When the robot's thruster runs astern, its propeller pulls the shaft aft with up to 40 N. This part keeps the shaft in place by bearing on the front ball bearing.

All sizes are from that bearing's front face. The shaft is 6 mm in diameter and sticks out 10 mm. It has a flat, 2.3 mm from its axis, from 2 mm in front of the bearing to the end. The bearing's inner ring is 8.2 mm across outside and turns with the shaft; the outer ring stands still and must not be touched. Leave 0.1 mm of end play. A fairing leaves room 17 mm in diameter and 14 mm long. Everything is flooded with sea water and turns at 3,500 rpm. The part has to come off when bearings are changed. 30 a year.

A retaining ring would need a groove, and couldn't be set to 0.1 mm of play. A collar with a set screw can, and comes off with one key. I turn it from 316 stainless for the sea water.

The body is 14 mm in diameter and 8 mm long, inside the fairing's 17 mm. Around the 6 mm bore this leaves a 4 mm wall, so a 4 mm long M3 set screw has 3.3 mm in its thread. Tightened on the flat, the screw lies below the surface and can't catch weed.

On the bearing side a nose of 8 mm diameter stands out 1 mm. It touches only the 8.2 mm inner ring and holds the body clear of the outer one. The outer edges are chamfered 0.5 mm.

CAD program (CadQuery, mm):

```python
"""Shaft collar. The origin is the middle of its body, with Z forward along the shaft; the bearing's front face is at Z = -5.1."""

import cadquery as cq

LEAD_IN = 0.5
SHAFT_D = 6
THRUST_NOSE = (8, 1)  # diameter and length; it touches the bearing's inner ring only
SHAFT_COLLAR_D = 14
SHAFT_COLLAR_L = 8

collar = (
    cq.Workplane("XY")
    .cylinder(SHAFT_COLLAR_L, SHAFT_COLLAR_D / 2)
    .edges("%CIRCLE")
    .chamfer(LEAD_IN)
    .faces("<Z")
    .workplane()
    .circle(THRUST_NOSE[0] / 2)
    .extrude(THRUST_NOSE[1])
    .faces("<Z")
    .workplane()
    .hole(SHAFT_D)
    .cut(cq.Workplane("YZ").circle(3 / 2).extrude(SHAFT_COLLAR_D))
)

result = collar
```
